A hanger is needed for each end of a balance beam: 20,000 a year. It hangs on a knife edge, carries a plate on a cup, and reaches down to a level-keeping link.

- Datum: the edge, z = 0, along y.
- Agates 12 x 9 x 5 mm at y = ±34.1, V downward, back at z = 6.5, fitted from outside with a 0.5 mm plate. Covers lie at y = ±37.4, each on a 2 mm pin at z = -10.5.
- Knives: 5 mm round, axis at z = -1.5. Lift must end after about 1.2 mm.
- The beam passes inside y = ±28, down to z = -12.
- Cup: 21 mm seat at z = -14.5, M5 stud.
- Link pivot: 0.8 mm wire along y at z = -82, second leg at z = -84.9. The link fills y = -0.2 to 1.1 and is 4 mm high.
- Stops: two 3.6 mm pegs at y = ±13 meet it at z = -35.5. Below them it passes a 20 mm hole.
- A thread hangs from its foot.
- Loads: 24 N down, 18 N sideways at the link.

Pockets, yoke, collar and stem have to stay in line, so I make them one zinc die casting and drill it in a jig that locates in the agate pockets.

The arms stand outside the beam, from 29.5 to 37.4 mm, on a ribbed web that passes under it. The pockets leave the agates 0.3 mm of float. The knife's slot is 7 mm wide and ends at z = -5.2, which catches the knife's back after 1.2 mm of lift.

On top is the 21 mm seat, tapped M5. A 29 mm collar meets the stop pegs. The stem below it is 8.4 mm thick: 18 N at the link bends it with 18 x 45.5 = 820 N mm, about 14 MPa.

The tip narrows to 6.4 mm. Its slot, 1.7 mm wide at the middle, gives the link 0.2 mm on each side, and a 0.85 mm hole holds the pivot wire. A slanting 2.2 mm cut near the foot makes the hook for the thread.

The part in FreeCAD (millimetres):

```python
"""Loop."""

import FreeCAD as App
import Part
from FreeCAD import Vector
from math import radians, sqrt, tan

LINK_DROP = 82  # check pins below the edges
M5 = 5
TAP_DEPTH = 10
KNIFE_D = 5
KNIFE_EDGE = 1.5
KNIFE_STOP = KNIFE_EDGE + KNIFE_D / 2 + 1.2  # from the edge to what meets the knife's back, long before it is out of its V
AGATE_W = 12
AGATE_BACK = 6.5
AGATE_VEE = 2.5
FLOAT = 0.3
FORK_IN, FORK_OUT, FORK_W, FORK_TOP, FORK_BOTTOM = 29.5, 37.4, 18.6, 14.4, -16
POCKET_DEPTH, ENTRY_W = 5.9, 7  # the knife comes in from above
YOKE_TOP, WEB_T, RIM_W, FIXING_Z = -14.5, 4, 11, -10.5
COLLAR_D, COLLAR_Z, COLLAR_CONE, STEM_D, SEAT_D = 29, -35, 8, 8.4, 21
LOOP_CORE = 22
HOOK_Z, HOOK_W, STEM_END = -93, 2.2, -97  # takes a thread, for weighing in water
COVER_PIN = 2
COVER_HEM = -12.5
LINK_W = 4
LINK_T = 1
LINK_PLAY = 0.2
FINGER_T = 0.3
PIN_D = 0.8
PIN_HOLE = 0.85
LEG_HOLE = 2
LEG_GAP = 0.5  # under the rod: more than it can drop in its eyes
LEG_Z = -(LINK_W + PIN_D) / 2 - LEG_GAP
TIP_D = 6.4
PIN_ROOM = 3.1
DRAFT = 2.5

ORIGIN = Vector(0, 0, 0)
X, Y, Z = Vector(1, 0, 0), Vector(0, 1, 0), Vector(0, 0, 1)


def both_sides(half):
    """A closed outline from its +x half."""
    return [*half, *[(-x, y) for x, y in reversed(half) if x]]


def polygon(points):
    """A closed wire through the points."""
    return Part.Wire([Part.makeLine(a, b) for a, b in zip(points, points[1:] + points[:1])])


def prism(outline, bottom, rise):
    """An upright prism on an (x, y) outline."""
    return Part.Face(polygon([Vector(x, y, bottom) for x, y in outline])).extrude(Vector(0, 0, rise))


def pocket(hand):
    """The room in the -y arm for an agate above the edge (hand 1) or below it (-1), and the slot that lets the knife in."""
    room = []
    height = AGATE_BACK + AGATE_VEE + FLOAT
    for width, depth, bottom, rise in ((AGATE_W + FLOAT, POCKET_DEPTH, AGATE_BACK - height if hand > 0 else -AGATE_BACK, height),
                                       (ENTRY_W, FORK_OUT - FORK_IN, -KNIFE_STOP if hand > 0 else -AGATE_VEE, 22)):
        outline = both_sides([(width / 2 + depth * tan(radians(DRAFT)), -FORK_OUT), (width / 2, depth - FORK_OUT)])
        room.append(prism(outline, bottom, rise))
    return room[0].fuse(room[1])


def rib(outline, width):
    """A rib with a (y, z) outline at x = 0, that narrows by 3 degrees to both sides."""
    middle = polygon([Vector(0, y, z) for y, z in outline])
    side = middle.makeOffset2D(-width / 2 * tan(radians(3)), join=2).Wires[0].translated(Vector(width / 2, 0, 0))
    half = Part.makeLoft([middle, side], True)
    return half.fuse(half.mirror(ORIGIN, X)).removeSplitter()


def fork(hand, root):
    """Two pocketed arms on a ribbed web that rises from the height root."""
    belly = [(13, root), (18, -25), (28, -19), (35, -15.7)]
    corners = [
        Vector(x, -FORK_OUT, z)
        for x, z in ((FORK_W / 2, COVER_HEM), (FORK_W / 2, FORK_TOP - 0.3), (0, FORK_TOP),
                     (-FORK_W / 2, FORK_TOP - 0.3), (-FORK_W / 2, COVER_HEM))
    ]
    edges = [Part.makeLine(a, b) for a, b in zip(corners, corners[1:])]
    edges.append(Part.Arc(corners[-1], Vector(0, -FORK_OUT, FORK_BOTTOM), corners[0]).toShape())
    arm = Part.Face(Part.Wire(edges)).extrude(Vector(0, FORK_OUT - FORK_IN, 0))
    front = min(arm.Faces, key=lambda face: face.CenterOfMass.y)
    arm = arm.makeChamfer(0.5, front.Edges)
    plan = prism(both_sides([(10, -FORK_OUT), (10, -FORK_IN - 0.35), (0, -FORK_IN)]), -20, 40)
    arm = arm.common(plan).cut(pocket(hand))
    web = rib(both_sides([*belly, (35, YOKE_TOP)]), WEB_T)
    rim = rib([*belly, (35, YOKE_TOP), (30, YOKE_TOP), (15.5, -23), (9.5, root)], RIM_W)
    arms = arm.fuse(arm.mirror(ORIGIN, Y))
    return arms.fuse(web).fuse(rim).fuse(rim.mirror(ORIGIN, Y)).removeSplitter()


def loop_casting():
    rim, under = COLLAR_D / 2, COLLAR_Z - (COLLAR_D - STEM_D) / 2 * tan(radians(COLLAR_CONE))
    profile = [(0, STEM_END), (TIP_D / 2, STEM_END + 1), (TIP_D / 2, 7 - LINK_DROP), (STEM_D / 2, 10 - LINK_DROP), (STEM_D / 2, under), (rim, COLLAR_Z), (rim, COLLAR_Z + 2),
               (5, COLLAR_Z + 4), (5, YOKE_TOP - 4), (SEAT_D / 2, YOKE_TOP - 2), (SEAT_D / 2, YOKE_TOP), (0, YOKE_TOP)]
    stem = Part.Face(polygon([Vector(x, 0, z) for x, z in profile])).revolve(ORIGIN, Z, 360)
    casting = stem.fuse(fork(1, COLLAR_Z + 1)).removeSplitter()

    # the check rod's slot, and the hook
    flare = 2 * STEM_D * tan(radians(DRAFT))
    slot_w, slot_h = LINK_T + FINGER_T + 2 * LINK_PLAY, 2 * PIN_ROOM + 1
    slot_y, slot_z = (LINK_T - FINGER_T + LINK_PLAY) / 2, -LINK_DROP - 0.5
    slot_wires, hook_wires = [], []
    for x, growth in ((0, 0), (STEM_D, flare)):
        w, h = (slot_w + growth) / 2, (slot_h + growth) / 2
        slot_wires.append(polygon([
            Vector(x, slot_y - w, slot_z - h),
            Vector(x, slot_y + w, slot_z - h),
            Vector(x, slot_y + w, slot_z + h),
            Vector(x, slot_y - w, slot_z + h),
        ]))

        low, high = Vector(x, 0, HOOK_Z), Vector(x, -TIP_D, HOOK_Z + TIP_D)
        r = (HOOK_W + growth) / 2 / sqrt(2)
        along, across = Vector(0, r, -r), Vector(0, r, r)
        hook_wires.append(Part.Wire([
            Part.Arc(low + across, low + along, low - across).toShape(),
            Part.makeLine(low - across, high - across),
            Part.Arc(high - across, high - along, high + across).toShape(),
            Part.makeLine(high + across, low + across),
        ]))
    for wires in (slot_wires, hook_wires):
        opening = Part.makeLoft(wires, True)
        casting = casting.cut(opening).cut(opening.mirror(ORIGIN, X))

    core = Part.makeCone(1.5, 2, LOOP_CORE, Vector(0, 0, YOKE_TOP - LOOP_CORE))
    return casting.cut(core)


loop = loop_casting().cut(
    Part.makeCylinder(M5 / 2, TAP_DEPTH + 1, Vector(0, 0, YOKE_TOP - TAP_DEPTH - 1))
)
for z, d in ((FIXING_Z, COVER_PIN), (-LINK_DROP, PIN_HOLE), (LEG_Z - LINK_DROP, LEG_HOLE)):
    loop = loop.cut(Part.makeCylinder(d / 2, 2 * FORK_OUT, Vector(0, -FORK_OUT, z), Y))

result = loop.removeSplitter()
Part.show(result)
```
